A spraying drone's satellite antenna sits in an open recess of its canopy, where rain can stand. This part keeps the water out of the electronics below. Positions are from the centre of the lead's hole.

- Above: the antenna's flat underside, 68 mm across, centred on the lead.
- Below: the recess's flat floor, with a 10 mm hole for the lead.
- Two M3 screws with locking patches, at 20 mm to either side, come up through 3.4 mm holes in the floor into the antenna.
- Once the screws are tight, antenna and floor are 1.2 mm apart.
- The part must not show beyond the antenna's edge.
- Sun, rain and spray chemicals.
- 400 a year.

Three holes in the floor could leak, so one flat ring round all of them is simpler than three separate seals. EPDM stands up to sun and water. A 1.5 mm sheet closes to the 1.2 mm gap, a squeeze of one fifth. The sheet must be soft closed-cell sponge, not solid rubber. Solid EPDM, at a modulus of about 3 MPa, would need 0.2 × 3 MPa × 2,545 mm² = 1,500 N even if it could bulge freely, and so wide and thin a ring hardly can, so the true force is many times that. Two M3 screws would bow the canopy's floor long before. Sponge needs about 0.03 MPa, or 80 N in all. Nothing else stops the screws, so each is turned 0.6 of a turn past first touch, which is 0.3 mm, and its locking patch holds it there.

The outside is 58 mm, which stays 5 mm inside the antenna's edge. The lead's hole is 10 mm and the screw holes 3.4 mm, the same as in the floor. That leaves 13.3 mm of rubber between lead and screw, and 7.3 mm from each screw hole to the outside, so water has a long way to creep.

The part is flat with plain round holes, so a steel-rule die cuts it from strip in one stroke. A rubber mould would gain nothing.

The model, in OpenSCAD:

```openscad
// Antenna gasket.

$fn = 96;

CLEAR_3 = 3.4;
ANTENNA_D = 68;
ANTENNA_LEAD_HOLE = 10;
ANTENNA_SCREW_X = 20;
ANTENNA_GASKET_T = 1.5;

linear_extrude(ANTENNA_GASKET_T)
    difference() {
        circle(d = ANTENNA_D - 10, $fn = 180);
        circle(d = ANTENNA_LEAD_HOLE);
        for (x = [-1, 1])
            translate([x * ANTENNA_SCREW_X, 0])
                circle(d = CLEAR_3);
    }
```
